Design the first gear of a small reduction drive, carried on a motor's plain 3.175 mm shaft that gives 0.025 N m at 3,000 rpm and about twice that when stalled. It drives a moulded acetal wheel with 54 teeth of module 0.8, 6 mm wide, at a centre distance of 26.4 mm and a ratio of 4.5; the wheel's tooth correction can follow yours. For repairs the motor is drawn out with the gear still on it, through a 13 mm hole, and 1,500 drives are built a year.

A ratio of 4.5 against 54 teeth gives 12 teeth. At a 20 degree pressure angle, fewer than 17 teeth are undercut unless the profile is shifted by at least (17 - 12) / 17 = 0.29 modules. I take +0.35, and the wheel takes -0.35, which keeps the 26.4 mm centres.

The tips then measure 11.8 mm across and pass the 13 mm hole. The root circle is 8.2 mm, which leaves 2.5 mm of metal round the bore.

The tooth force is 0.025 N m / 4.8 mm = 5 N, so strength decides nothing. Free-cutting brass turns and hobs quickly and runs well against acetal. The gear is 8 mm wide, 1 mm more than the wheel on each side, so the shaft's end position needn't be exact. The 3.15 mm bore is pressed onto the shaft with 0.025 mm of interference, without key or screw.

The model, in CadQuery:

```python
"""Motor pinion."""

import math
import cadquery as cq

FAST_MODULE = 0.8
PINION_TEETH = 12
SHIFT, BACKLASH = 0.35, 0.1
PINION_W = 8
PINION_BORE = 3.15


def sin(a):
    return math.sin(math.radians(a))


def cos(a):
    return math.cos(math.radians(a))


def tan(a):
    return math.tan(math.radians(a))


def polar(p, r, a):
    return p[0] + r * cos(a), p[1] + r * sin(a)


def gear_outline(module, teeth, shift):
    """Involute teeth of 20 degrees, the first on +x."""
    pitch = module * teeth / 2
    base, root, tip = pitch * cos(20), pitch + module * (shift - 1.25), pitch + module * (shift + 1)
    involute = lambda r: math.sqrt((r / base) ** 2 - 1) - math.acos(base / r)
    half = lambda r: math.degrees((module * (math.pi / 2 + 2 * shift * tan(20)) - BACKLASH) / (2 * pitch) + involute(pitch) - involute(r))
    low = max(base, root)
    radii = [low + (tip - low) * f for f in (0, 0.15, 0.4, 0.7, 1)]
    outline = cq.Workplane("XY").moveTo(*polar((0, 0), min(root, low), -half(low)))
    for k in range(teeth):
        a = k * 360 / teeth
        spot = lambda r, turn: polar((0, 0), r, a + turn)
        if root < base:
            outline = outline.lineTo(*spot(low, -half(low)))
        outline = (
            outline
            .spline([spot(r, -half(r)) for r in radii[1:]], includeCurrent=True)
            .threePointArc(spot(tip, 0), spot(tip, half(tip)))
            .spline([spot(r, half(r)) for r in radii[-2::-1]], includeCurrent=True)
        )
        if root < base:
            outline = outline.lineTo(*spot(root, half(low)))
        outline = outline.threePointArc(spot(root, 180 / teeth), spot(root, 360 / teeth - half(low)))
    return outline.close()


pinion = (
    gear_outline(FAST_MODULE, PINION_TEETH, SHIFT)
    .extrude(PINION_W / 2, both=True)
    .faces(">Z")
    .workplane(origin=(0, 0, 0))
    .hole(PINION_BORE)
)

result = pinion
```
